A puppet's jaw is worked by a micro servo that lies on its side under a wooden shelf. This part holds the servo at the right height.

- The servo's shaft runs sideways, 14.1 mm below the shelf. The case is 12.2 thick and 24 long along the shaft. Over its ears it measures 32.3 fore and aft, centred 5.3 behind the shaft.
- The servo is glued on, and must be located fore and aft.
- The mouth's rear wall is 21.5 ahead of the shaft, and the shelf ends 34 behind it.
- If the servo stalls, a rod pulls its horn down with 18 N, 20.5 mm to the side of the case's middle.
- The part must come off the shelf with a screwdriver, from below.
- Quantity: one.

Half the servo's thickness is 6.1 mm, so 8 mm of wood must lie between it and the shelf. A 9 mm plywood block with a groove 1 mm deep gives that. The groove is 32.8 wide, 0.25 mm more than the ears at each end, so the servo can't shift fore or aft while the glue sets.

The block is 26 mm wide, 1 mm more than the case at each side, and 52 long. That leaves room for a 2.9 mm screw beyond each end of the groove, 40 apart, where the servo doesn't cover the heads.

The rod pulls off-centre and tries to peel the block from the shelf about its far edge: 18 N x 33.5 / 13 = 46 N, shared by two screws with 10 mm of thread in plywood. That is a light load.

Holes, groove and outline are all cut from one side, in one set-up on the router.

The model, in CadQuery:

```python
"""Servo block. Hangs under the shelf, with the jaw servo in its groove. Drawn upside down: z = 0 is the face against the shelf"""

import cadquery as cq

SEAT_DEEP, SEAT_PLAY = 1, 0.25  # the groove that locates the glued servo
SMALL_CLEAR = 3.2
EARS_L = 32.3
BLOCK_W, BLOCK_L, BLOCK_T, BLOCK_SCREW_PITCH = 26, 52, 9, 40
BLOCK_SCREWS = [(0, side * BLOCK_SCREW_PITCH / 2) for side in (-1, 1)]
EAR_SEAT_W = EARS_L + 2 * SEAT_PLAY

block = (
    cq.Workplane("XY")
    .box(BLOCK_W, BLOCK_L, BLOCK_T, centered=(True, True, False))
    .faces(">Z").workplane()
    .rect(BLOCK_W, EAR_SEAT_W)
    .cutBlind(-SEAT_DEEP)
    .faces(">Z").workplane()
    .pushPoints(BLOCK_SCREWS)
    .hole(SMALL_CLEAR)
)

result = block
```
